Between a robot's gearbox and the customer's servomotor goes this part, 300 a year, which centres the motor and carries its torque reaction of 3 N m. From the gearbox's end face, a 60 mm spigot stands 2.5 high, four M5 threads lie on an 80 circle, starting at 30 degrees, and a clamp ring 39.5 across turns between 10 and 25 mm out, its screw 15 off centre and 17.5 out, to be tightened from below, with a head that sweeps a 44 circle; the hub's bore ends 11 mm inside the face. The motor has a 90 mm square flange, an 80 pilot 3 high, four M6 on a 100 circle at 45 degrees and a shaft 19 x 40.

The shaft sets the length. At 31 mm its end stops 2 mm above the floor of the hub's bore, and the motor's pilot stays 3 mm clear of the hub.

The part is a block of 6061, milled from two sides: a 60 mm recess for the gearbox, an 80 mm seat for the motor, and a 46 mm bore that leaves 3 mm round the clamp ring, but only 1 mm round the head of its screw. It is 90 square like the motor, with the corners cut to a 120 circle; that still leaves metal round the M6 threads.

The M5 screws must go in before the motor. Their heads are sunk until 10 mm of metal is left under them, so they lie well below the motor's face. The 30 degree start keeps them away from the M6 threads. A 10 mm hole from below, 15 off centre, lets a key reach the clamp screw.

The model, in build123d:

```python
"""Motor adapter."""

from math import cos, radians, sin
from build123d import *

def polar(radius, angle, centre=(0, 0)):
    return centre[0] + radius * cos(radians(angle)), centre[1] + radius * sin(radians(angle))


def circle_of(count, radius, start=0, centre=(0, 0)):
    return [polar(radius, start + 360 * k / count, centre) for k in range(count)]


LEAD = 0.5
PITCH = {3: 0.5, 4: 0.7, 5: 0.8, 6: 1, 12: 1.75, 20: 1, 25: 1.5}
CLEAR = {3: 3.4, 4: 4.5, 5: 5.5, 6: 6.6, 12: 13}
INPUT_END = 45
INPUT_SPIGOT_D = 60
HUB_END = 70
CLAMP_W = 15
CLAMP_SCREW_X = -15
ADAPTER_W, ADAPTER_CORNER_D, ADAPTER_T = 90, 120, 31
MOTOR_PILOT_D, MOTOR_PILOT_DEPTH, MOTOR_PILOT_LEAD = 80, 6, 1.5
MOTOR_HOLES, MOTOR_THREAD = circle_of(4, 50, 45), 14
ADAPTER_BORE_D, ADAPTER_HOLES = 46, circle_of(4, 40, 30)
ADAPTER_SINK_D, ADAPTER_GRIP, ADAPTER_RECESS = 9.2, 10, 3
KEY_HOLE_D, KEY_HOLE_Z = 10, HUB_END - CLAMP_W / 2 - INPUT_END  # reaches the clamp screw from below
DOWN = (Align.CENTER, Align.CENTER, Align.MAX)


def drill_depth(size, thread):
    return thread + 3 * PITCH[size]


def tapped(size, thread):
    """A blind tapped hole at each of the current locations."""
    Cylinder(size / 2, thread, align=DOWN, mode=Mode.SUBTRACT)
    Cylinder((size - PITCH[size]) / 2, drill_depth(size, thread), align=DOWN, mode=Mode.SUBTRACT)


def hole(diameter, depth):
    Cylinder(diameter / 2, depth, align=DOWN, mode=Mode.SUBTRACT)


def seat(diameter, depth, lead=LEAD):
    """A bore with a lead-in."""
    hole(diameter, depth)
    Cone(diameter / 2, diameter / 2 + lead, lead, align=DOWN, mode=Mode.SUBTRACT)


def face_at(z, side=1):
    """A face that looks along +z or -z. One that looks along -z has its y reversed."""
    return Plane((0, 0, z), x_dir=(1, 0, 0), z_dir=(0, 0, side))


def adapter_outline():
    with BuildSketch() as outline:
        Rectangle(ADAPTER_W, ADAPTER_W)
        Circle(ADAPTER_CORNER_D / 2, mode=Mode.INTERSECT)
    return outline.sketch


with BuildPart() as adapter:
    extrude(adapter_outline(), ADAPTER_T)
    chamfer(adapter.edges().group_by(Axis.Z)[-1], LEAD)
    Hole(ADAPTER_BORE_D / 2)
    with Locations(face_at(ADAPTER_T)):
        seat(MOTOR_PILOT_D, MOTOR_PILOT_DEPTH, MOTOR_PILOT_LEAD)
        with Locations(*MOTOR_HOLES):
            tapped(6, MOTOR_THREAD)
        with Locations(*ADAPTER_HOLES):
            CounterBoreHole(CLEAR[5] / 2, ADAPTER_SINK_D / 2, ADAPTER_T - ADAPTER_GRIP)
    with Locations(face_at(0, -1)):
        seat(INPUT_SPIGOT_D, ADAPTER_RECESS)
    with Locations(Plane((CLAMP_SCREW_X, -ADAPTER_W / 2, KEY_HOLE_Z), z_dir=(0, -1, 0))):
        hole(KEY_HOLE_D, ADAPTER_W / 2)

result = adapter.part
```
